- Holds a gearmotor's torque arm away from the conveyor wall. A second one, on the opposite wall, holds the light spring leaf that keeps an encoder from turning.
- Datum: the wall's outer face, on the fixing axis.
- The wall is 2 mm sheet with a 12 mm hole. A bar tapped M8 ends in that hole, just below the surface.
- The arm is 4 mm thick, its inner face 45 mm out. One M8 bolt passes through everything.
- Peak load: 50 N m on a 110 mm arm, so 455 N across the axis.
- Wet room; 80 a year.
- The nearest neighbour, a plate on the wall, ends 16 mm below the axis.

The 455 N acts at the middle of the arm, 47 mm from the wall, and tries to tilt the joint with 21 N m. The spacer must stay pressed to the wall all round, or the bolt will bend with each start.

It has to be wider than the wall's 12 mm hole. Bar of 16 mm with 0.5 mm chamfers leaves a bearing ring from 12 to 15 mm. With the M8 bolt drawn to about 11 kN, that ring starts to open at 11,000 × 3.07 mm = 34 N m, so it holds.

The bore is 9 mm, clearance for the bolt, and the length is 45 mm. It is cut from stainless 303 bright bar, which turns freely: drilled through, faced square and chamfered. The same piece serves the encoder's side, where the load is slight.

The part in FreeCAD (millimetres):

```python
"""Arm spacer."""

import FreeCAD as App
import Part
from FreeCAD import Vector

CLEAR = {3: 3.4, 4: 4.5, 5: 5.5, 6: 6.6, 8: 9, 10: 11, 12: 13}
BREAK = 0.5
BAR_D = 16
ARM_SPACER = 45
Z = Vector(0, 0, 1)


def bore(shape, d, start, way, length):
    return shape.cut(Part.makeCylinder(d / 2, length, start, way))


d = BAR_D
hole = CLEAR[8]
length = ARM_SPACER

part = Part.makeCylinder(d / 2, length)
rims = [e for e in part.Edges if isinstance(e.Curve, Part.Circle)]
part = part.makeChamfer(BREAK, rims)
part = bore(part, hole, Vector(0, 0, 0), Z, length)

result = part
Part.show(result)
```
